Five panel-mounted controls of the 22 mm size, among them a main switch with a body 48 mm square and 60 mm deep, need a firm mount behind a window in a mobile robot's rear wall. Measured from the housing's inside floor and from a line through two M5 threads under it, 168 mm apart, the window is 280 mm wide and 66 mm high, centred 94 mm up, and the wall's inner face is 48 mm rearward of the threads at the middle and 40 mm at the window's ends. Users push and pull plugs there with up to 250 N, 94 mm above the floor; the other heads are up to 30 mm across. Indoor use, 200 a year.

A 250 N push at 94 mm makes 23.5 N m at the floor, too much to hang on a thin plastic wall. So the controls get their own steel angle, screwed down through the floor: 4 mm S235, laser-cut, folded and powder-coated.

The face is 300 × 140 mm, larger than the window on all sides, so no gap shows from straight behind; from more than about 44° to the side one sees past its end. It stands 30 mm rearward of the screws, which leaves 10 mm to the bowed wall at the window's ends. Five 22.3 mm holes at 56 mm pitch span 254 mm over the heads, inside the 280 mm window, and leave 17 mm between the main switch's body and its neighbours.

The plugs go into the two outermost holes, 38 mm from the face's ends. Spread at 45° from there, a push reaches 38 + 94 = 132 mm of the bend, and 23.5 N m on 132 × 4 mm gives 67 MPa, well under the steel's 235. The foot runs 52 mm forward, 22 mm past the screws. A push tips the panel about that edge, and the two M5 screws share 23.5/0.022 = 1,070 N. The one nearer the plug takes most of it; even all of it is only 75 MPa on an M5's 14.2 mm².

CAD program (OpenSCAD, mm):

```openscad
/*
Switch panel.

Origin on the housing's inside floor, in the middle of the face's rear side; y points rearward, so the two M5 threads lie at y = -30.
The constants give places in the robot: y from its middle, z from the ground.
*/

$fn = 96;
eps = 0.01;

CLEAR_M5 = 5.5;  // ISO 273 clearance hole
FRAME_TOP = 186;
DECK_T = 12;
DECK_TOP = FRAME_TOP + DECK_T;
TUB_WALL = 3.2;
TUB_SCREWS = [[-84, 352], [84, 352]];
PANEL = [300, 140, 4];
PANEL_Y = 382;
PANEL_FOOT = 52;
SWITCH_Z = 295;
PANEL_HOLE = 22.3;
SOCKET_X = 112;
KEY_X = 56;

SWITCHES = [-SOCKET_X, -KEY_X, 0, KEY_X, SOCKET_X];
TUB_FLOOR = DECK_TOP + TUB_WALL;

w = PANEL[0];
h = PANEL[1];
t = PANEL[2];

function arc(c, r, from, to, n = $fn / 4) =
    [for (i = [0:n]) let (a = from + (to - from) * i / n) c + r * [cos(a), sin(a)]];

// Section of the folded sheet, inside radius t
module folded() {
    bend = [-2 * t, 2 * t];
    polygon(concat(
        [[-PANEL_FOOT, 0]],
        arc(bend, 2 * t, -90, 0),
        [[0, h], [-t, h]],
        arc(bend, t, 0, -90),
        [[-PANEL_FOOT, t]]
    ));
}

difference() {
    rotate([90, 0, 90])
        linear_extrude(w, center = true)
            folded();

    for (x = SWITCHES)
        translate([x, eps, SWITCH_Z - TUB_FLOOR])
            rotate([90, 0, 0])
                cylinder(d = PANEL_HOLE, h = t + 2 * eps);

    for (p = TUB_SCREWS)
        translate([p[0], p[1] - PANEL_Y, -eps])
            cylinder(d = CLEAR_M5, h = t + 2 * eps);
}
```
